Wheels of one hand on an omnidirectional carrier each need two of these plates, 160 a year, to hold eight barrel rollers between them at 45° to the axle. The plate sits on a hub with a 100 mm spigot, eight M8 threads and two 6 mm dowels on a 116 circle; from the hub's end face, each roller's axis passes 99 mm from the axle, and its end must bear on a face square to that axis, 49.7 mm to the left of the radius, seen from outside with the roller on top, and 12.3 inboard. The rollers turn on fixed 15 mm shafts, 148.6 long with M8 threads in their ends, between faces 140.6 apart; one shaft end can take nearly the whole wheel load, 6.3 kN rolling and 9 kN in a jolt, and no metal may touch the ground at 127 mm radius.

Eight slanted faces on a ring suggest a casting or a heavy milling job. At 160 a year I cut the plate from 10 mm S355 by laser and bend a tab off each of eight teeth, cold, at 45° on a 24 mm inner radius. I order it in cold-forming quality, which takes the bend. A round 12 mm relief hole ends each bend line on the side toward the hub.

Bending scatters too much for the shafts, so the spot face, eye and shaft seat are machined afterwards, located from the dowel holes. The shaft end lies in a half-round cradle, 15 wide and 4 deep, open toward the rim. The wheel load therefore presses the shaft into steel and doesn't depend on the screw's grip, and the roller slides in from outside.

Each tab is 32 wide, and its round end is centred 9 mm nearer the axle than the eye, which keeps it 5 mm inside the 127 mm radius. I estimate 190 MPa at 6.3 kN, in proportion 270 at 9 kN, against a yield of 355, to be proved by a load test. Yield settles only the jolt, for the 190 MPa comes back at every turn of the wheel. A laser-cut edge is good for 125 MPa over two million cycles, so at 190 I can count on 2,000,000 x (125/190)³, about 570,000 turns or 450 km. The test must therefore also roll a wheel under 6.3 kN for as many turns as the carrier is to make; until it has, the plates are changed at 450 km.

The model, in CadQuery:

```python
"""Left hand plate."""

import math
import cadquery as cq

WHEEL_D = 254
ROLLERS = 8
ROLLER_ANGLE = 45
ROLLER_D = 56
ROLLER_L = 136
ROLLER_R = (WHEEL_D - ROLLER_D) / 2  # from the axle to a roller's axis
NEEDLE_BORE = 15
THRUST_T = 2
END_PLAY = 0.3
SIDE_T, SIDE_BEND_R, SIDE_DISC_D, TOOTH_HALF, TOOTH_BACK, RELIEF_D = 10, 24, 148, 25, (-29, 4), 12
TAB_R, TAB_DROP, TAB_NOSE = 16, 9, 2.5  # the tab's round end lies inboard of its eye, 5 clear of the ground, and beyond it, to span the brake's die
TAB_SEAT_D, TAB_STOCK = 27, 0.8  # its spot face
TAB_IN = ROLLER_L / 2 + THRUST_T + END_PLAY  # along the roller
EYE_BORE = 9
SHAFT_PILOT = 4  # how far a roller's shaft reaches into each tab
HUB_L = 124
HUB_PILOT = 100
HUB_PCD = 116
HUB_DOWEL_HOLE = 6.1
CLEAR = {3: 3.4, 4: 4.5, 5: 5.5, 6: 6.6, 8: 9, 10: 11, 12: 13.5}


def pair(across, x=0, y=0):
    return [(x - across / 2, y), (x + across / 2, y)]


def ring(pcd, count=4, start=0, x=0, y=0):
    turns = [math.radians(start + 360 * k / count) for k in range(count)]
    return [(x + pcd / 2 * math.cos(a), y + pcd / 2 * math.sin(a)) for a in turns]


def near(shapes, *points):
    """Of these vertices or edges, the one nearest each point."""
    return [min(shapes, key=lambda s: (s.Center() - cq.Vector(*p)).Length) for p in points]


def around(part):
    """The part at each roller's place about the axle."""
    return [part.rotate((0, 0, 0), (0, 0, 1), 360 * k / ROLLERS) for k in range(ROLLERS)]


def tab_seat(along=TAB_IN):
    """A side plate's plane across the first roller's axis, so far from the roller's middle; it faces the roller, and its x points outward."""
    turn = math.radians(ROLLER_ANGLE)
    return cq.Plane(
        origin=(along * math.sin(turn), ROLLER_R, along * math.cos(turn) - HUB_L / 2),
        xDir=(0, 1, 0),
        normal=(-math.sin(turn), 0, -math.cos(turn)),
    )


def tab_facing(width, depth):
    """The spot face and the shaft's cradle run out at the rim, where the roller slides in."""
    return cq.Workplane(tab_seat()).center(TAB_R / 2, 0).slot2D(TAB_R + width, width).extrude(depth)


def roller_tab():
    """Bent off a tooth toward the wheel's middle, square to the roller's axis."""
    turn = math.radians(ROLLER_ANGLE)
    s, c = math.sin(turn), math.cos(turn)
    nose = tab_seat(TAB_IN - TAB_STOCK)
    nose.origin = nose.toWorldCoords((-TAB_DROP, TAB_NOSE, 0))
    x, _, z = nose.origin.toTuple()
    knee = x + z / math.tan(turn)
    bend = knee - SIDE_BEND_R * math.tan(turn / 2)  # where the bend starts
    outer_r = SIDE_BEND_R + SIDE_T
    tab = (
        cq.Workplane("XZ", origin=(0, ROLLER_R - TAB_DROP, 0))
        .moveTo(TOOTH_HALF, 0)
        .lineTo(bend, 0)
        .tangentArcPoint((bend + SIDE_BEND_R * s, SIDE_BEND_R * (c - 1)), relative=False)
        .lineTo(x, z)
        .lineTo(x + SIDE_T * s, z + SIDE_T * c)
        .lineTo(bend + outer_r * s, outer_r * c - SIDE_BEND_R)
        .tangentArcPoint((bend, SIDE_T), relative=False)
        .lineTo(TOOTH_HALF, SIDE_T)
        .close()
        .extrude(TAB_R, both=True)
    )
    end = (
        cq.Workplane(nose)
        .moveTo(TAB_R, 0)
        .threePointArc((0, TAB_R), (-TAB_R, 0))
        .close()
        .extrude(-SIDE_T)
    )
    return tab.union(end)


def bent_plate():
    """Of cold-forming plate."""
    root, middle = SIDE_DISC_D / 2 - 14, ROLLER_R - TAB_DROP
    tooth = (
        cq.Workplane("XY")
        .polyline([(TOOTH_BACK[0], root), (TOOTH_HALF, root), (TOOTH_HALF, middle + TAB_R), (TOOTH_BACK[1], middle + TAB_R)])
        .close()
        .extrude(SIDE_T)
    )
    plate = cq.Workplane("XY").circle(SIDE_DISC_D / 2).extrude(SIDE_T)
    for t in around(tooth):
        plate = plate.union(t)
    plate = plate.newObject(near(plate.edges("|Z").vals(), *ring(SIDE_DISC_D, ROLLERS, 107))).fillet(4)

    relief_y = middle - TAB_R - RELIEF_D / 2
    reliefs = ring(2 * math.hypot(TOOTH_HALF, relief_y), ROLLERS, math.degrees(math.atan2(relief_y, TOOTH_HALF)))
    for points, d in (
        (reliefs, RELIEF_D),
        ([(0, 0)], HUB_PILOT + 0.3),
        (pair(HUB_PCD), HUB_DOWEL_HOLE),
        (ring(HUB_PCD, ROLLERS, 180 / ROLLERS), CLEAR[8]),
    ):
        plate = plate.cut(cq.Workplane("XY").pushPoints(points).circle(d / 2).extrude(SIDE_T))

    for t in around(roller_tab()):
        plate = plate.union(t)
    return plate


plate = bent_plate()
for tool in (
    tab_facing(TAB_SEAT_D, THRUST_T),
    tab_facing(NEEDLE_BORE, -SHAFT_PILOT),
    cq.Workplane(tab_seat()).circle(EYE_BORE / 2).extrude(-SIDE_T),
):
    for t in around(tool):
        plate = plate.cut(t)

# the left hand is the right hand's mirror image
result = plate.mirror("YZ")
```
